On a waffle maker's front panel, two identical push buttons restart the countdown or add time, so 120,000 are needed a year. Each works inside a fixed translucent ring. With z measured outward from the panel's face, the ring's bore is 10.9 mm from z 0.4 back to z −1.6, and at least 13 mm behind that. A tactile switch stands on the same axis; its 3.5 mm plunger ends at z −6, moves 0.3 mm at 3.5 N and springs back. The button is put in from behind before the ring is mounted. It must not fall out forward or jam when pressed off centre, and it should look like bright metal.

The switch already has a spring, so the button only has to slide, pass on 3.5 N and stay in. It is moulded in ABS and chrome-plated.

A 10.5 mm cap runs in the 10.9 mm bore with 0.2 mm of play all round, and stands 1 mm proud of the ring, more than its 0.3 mm travel. Behind the bore a 12.4 mm flange keeps it from falling out. At rest the flange is 0.5 mm short of the ring's seat, so tolerances cannot hold the switch half pressed.

A central stem, 3 mm wide, reaches back to z −6 and lies on the plunger. Round it the cap is hollow. A stem of solid plastic, 3 mm thick behind a front of only 1.7 mm, would leave a sink mark in the middle of the front, and chrome makes that plain to see. So the stem is a cross of two ribs, each 0.8 mm thick at the root, just under half the front. Where they cross, it measures 1.1 mm from corner to corner, still well below the front's 1.7 mm. One side of the flange is cut flat by 0.5 mm: the gate's stub sits there and cannot scrape in the ring.

CAD program (FreeCAD, mm):

```python
"""Button. It slides in its ring, and its stem lies against the switch's plunger."""

import FreeCAD as App
import Part
from FreeCAD import Vector

GATE_FLAT = 0.5  # keeps a gate's stub clear of the bore that the piece slides in
BUTTON_D = 10.5
BOARD_Z = -13
BUTTON_FLANGE = (6.2, -3.3)
RING_SEAT = -1.6
BUTTON_PLAY = 0.5
STEM_W, STEM_T = 3, 0.8  # the stem's two ribs at their root, thin so that the front shows no sink mark


def turned(*profile):
    points = [Vector(x, 0, z) for x, z in profile]
    face = Part.Face(Part.makePolygon(points + points[:1]))
    return face.revolve(Vector(0, 0, 0), Vector(0, 0, 1), 360)


def rectangle(a, b, z):
    x, y = a / 2, b / 2
    return Part.makePolygon([Vector(-x, -y, z), Vector(x, -y, z), Vector(x, y, z), Vector(-x, y, z), Vector(-x, -y, z)])


PLUNGER_TOP = BOARD_Z + 7

r, (rim, back) = BUTTON_D / 2, BUTTON_FLANGE
button = turned((0, 1.4), (r - 0.5, 1.2), (r - 0.05, 0.7), (r, RING_SEAT - BUTTON_PLAY), (rim, RING_SEAT - BUTTON_PLAY), (rim, back),
                (3.95, back), (3.9, -0.3), (0, -0.3))
for a, b in ((STEM_W, STEM_T), (STEM_T, STEM_W)):  # each rib narrows by 0.1 toward the plunger, as draft
    rib = Part.makeLoft([rectangle(a - 0.1, b - 0.1, PLUNGER_TOP), rectangle(a, b, -0.3)], True, True)
    button = button.fuse(rib)
button = button.cut(Part.makeBox(rim, 4 * rim, 4 * rim, Vector(rim - GATE_FLAT, -2 * rim, -2 * rim)))

result = button.removeSplitter()
Part.show(result)
```
